Closes the rear of a welding robot's base and carries everything that the cabinet's cables plug into. Datum: y from the base's middle, z from the floor.

- Base: a flat gasketed seat round an opening of y ±96, z 42 to 182. M5 threads at y ±105, z 33, 112 and 191, and at y ±40, z 33 and 191. Room for the plate: y ±118, z 21 to 208.
- A 16 B connector: flange 113 x 43 mm, body behind it 84 x 33, M4 screws on 103 x 32.
- A 10 B connector: flange 93 x 43, body 64 x 33, M4 screws on 83 x 32.
- A battery board inside, 64 x 110 mm, M3 screws on 56 x 102.
- An M6 earth stud.
- The connectors must come off from outside, with no loose nuts behind.
- IP54; 300 a year.

Everything has to fit inside a 192 x 140 mm opening. I stack the two connectors on one side, centred at y 35 and z 148 and 92, which leaves 13 mm between their flanges. The board stands upright beside them at y -60, and the earth stud goes below the connectors at z 55.

The plate is 2 mm mild steel, flat, cut by laser, tumbled and powder coated. On the inner face a spot of 20 mm round the earth stud's hole is masked and stays bare, since the earth wire's terminal must touch metal there. Nuts and standoffs are pressed in before the coating, with their threads plugged, because powder would narrow their holes. Sheet this thin holds too little thread for the M4 screws, so eight 5.4 mm holes take pressed-in clinch nuts. Four 4.2 mm holes take pressed standoffs for the board, closed at their outer end so that no water comes in along the threads. The connectors then come off from outside.

The cut-outs, 86 x 35 and 66 x 35 mm, clear the connector bodies by 1 mm a side, and the flanges cover them. Ten screws, no more than 80 mm apart, press the plate's edge onto the gasket.

CAD program (build123d, mm):

```python
"""Connector plate, drawn flat: x here is y on the base, y here is the height z above the floor, and the thickness runs outward from the inner face at z = 0."""

import math
from typing import NamedTuple
from build123d import *

CLEAR = {3: 3.4, 4: 4.5, 5: 5.5, 6: 6.6, 8: 9, 10: 11, 14: 15.5}
GASKET_SET = 0.8


def polar(r, angle, at=(0, 0)):
    return (at[0] + r * math.cos(math.radians(angle)), at[1] + r * math.sin(math.radians(angle)))


def four(u, v, at=(0, 0)):
    return [(at[0] + a * u, at[1] + b * v) for a, b in ((1, 1), (-1, 1), (-1, -1), (1, -1))]


def disc(d, at=(0, 0)):
    return Face(Wire.make_circle(d / 2, Plane(origin=(*at, 0))))


def wrap(circles, grow=0):
    """The outline of a band laid anticlockwise round circles (u, v, r); a negative r is a hollow corner."""
    circles = [(Vector(u, v), r + grow) for u, v, r in circles]
    normals = [math.degrees(math.atan2((b - a).Y, (b - a).X) - math.acos((ra - rb) / (b - a).length))
               for (a, ra), (b, rb) in zip(circles, circles[1:] + circles[:1])]
    edges = []
    for k, (centre, r) in enumerate(circles):
        came, goes = normals[k - 1], normals[k]
        sweep = (goes - came) % 360 if r > 0 else -((came - goes) % 360)
        if r:
            edges.append(Edge.make_three_point_arc(*(centre + polar(r, came + sweep * t) for t in (0, 0.5, 1))))
        ahead, r_ahead = circles[(k + 1) % len(circles)]
        edges.append(Edge.make_line(centre + polar(r, goes), ahead + polar(r_ahead, goes)))
    return Face(Wire(edges))


def shape(corners):
    """A polygon, anticlockwise, through corners (u, v) or (u, v, radius)."""
    circles = []
    for k, corner in enumerate(corners):
        before, here, after = (Vector(corners[i % len(corners)][:2]) for i in (k - 1, k, k + 1))
        a, b, r = (before - here).normalized(), (after - here).normalized(), sum(corner[2:])
        centre = here + (a + b).normalized() * (r / math.sin(math.radians(a.get_angle(b)) / 2))
        circles.append((centre.X, centre.Y, r if b.cross(a).Z > 0 else -r))
    return wrap(circles)


def rect(u0, u1, v0, v1, r=0):
    return shape([(u0, v0, r), (u1, v0, r), (u1, v1, r), (u0, v1, r)])


SKETCH = {"X": Plane.YZ, "Y": Plane.XZ, "Z": Plane.XY}
AXIS = {"X": Vector(1, 0, 0), "Y": Vector(0, 1, 0), "Z": Vector(0, 0, 1)}
CUT = Mode.SUBTRACT


def sign(side):
    return 1 if side[0] == "+" else -1


def point(axis, level, at=(0, 0)):
    return SKETCH[axis].from_local_coords(at) + AXIS[axis] * level


def seat(side, level, at=(0, 0), turn=0):
    """A place on a face: z points out of that side."""
    plane = Plane(point(side[1], level, at), x_dir=SKETCH[side[1]].x_dir, z_dir=AXIS[side[1]] * sign(side))
    return plane.location * Rot(0, 0, turn)


class Holes(NamedTuple):
    """Holes that start at that level: "drill", "ream", "tap" (blind), "tap through" or "counterbore".
    point: the angle of the drill's cone, where that is their floor."""
    name: str
    side: str
    level: float
    spots: list
    d: float
    depth: float
    kind: str = "drill"
    frame: Location = Location()
    point: float = 180

    def places(self, grip=0):
        """Where screws sit that clamp a piece of that thickness on these holes."""
        return [self.frame * seat(self.side, self.level + sign(self.side) * grip, spot) for spot in self.spots]


FOOT_THICK = 20
BOX_BACK = 270
BOX_TOP = 205
SHEET = 2
LID_HALF = 115
plate_holes = Holes("connector plate screws", "+X", BOX_BACK, [*four(105, 79, (0, 112)), *four(40, 79, (0, 112)), (-105, 112), (105, 112)], 5, 9, "tap")
CONNECTORS, CONNECTOR_HALVES, CONNECTOR_ROW = [(35, 148), (35, 92)], [51.5, 41.5], 16
CONNECTOR_SCREWS = [spot for at, half in zip(CONNECTORS, CONNECTOR_HALVES) for spot in four(half, CONNECTOR_ROW, at)]
CLINCH_HOLE = 5.4
STANDOFF_HOLE = 4.2
EARTH_STUD = (35, 55)
BOARD_AT = (-60, 112)
BOARD_HOLES = (28, 51)


def plate(outline, thick, *openings):
    """A flat piece of sheet with its openings."""
    with BuildPart() as flat:
        extrude(outline, thick, dir=(0, 0, 1))
        for opening in openings:
            extrude(opening, thick, dir=(0, 0, 1), mode=CUT)
    return flat.part


def screw_holes(holes):
    return [disc(CLEAR[holes.d], spot) for spot in holes.spots]


def connector_cutout(half, less=0, at=(0, 0)):
    u, v = half - 8.5 - less, CONNECTOR_ROW + 1.5 - less
    return rect(at[0] - u, at[0] + u, at[1] - v, at[1] + v, 2)


result = plate(rect(-LID_HALF, LID_HALF, FOOT_THICK + 2, BOX_TOP + GASKET_SET, 3), SHEET, *screw_holes(plate_holes), disc(CLEAR[6], EARTH_STUD), *[connector_cutout(half, at=at) for at, half in zip(CONNECTORS, CONNECTOR_HALVES)], *[disc(CLINCH_HOLE, spot) for spot in CONNECTOR_SCREWS], *[disc(STANDOFF_HOLE, spot) for spot in four(*BOARD_HOLES, BOARD_AT)])
```
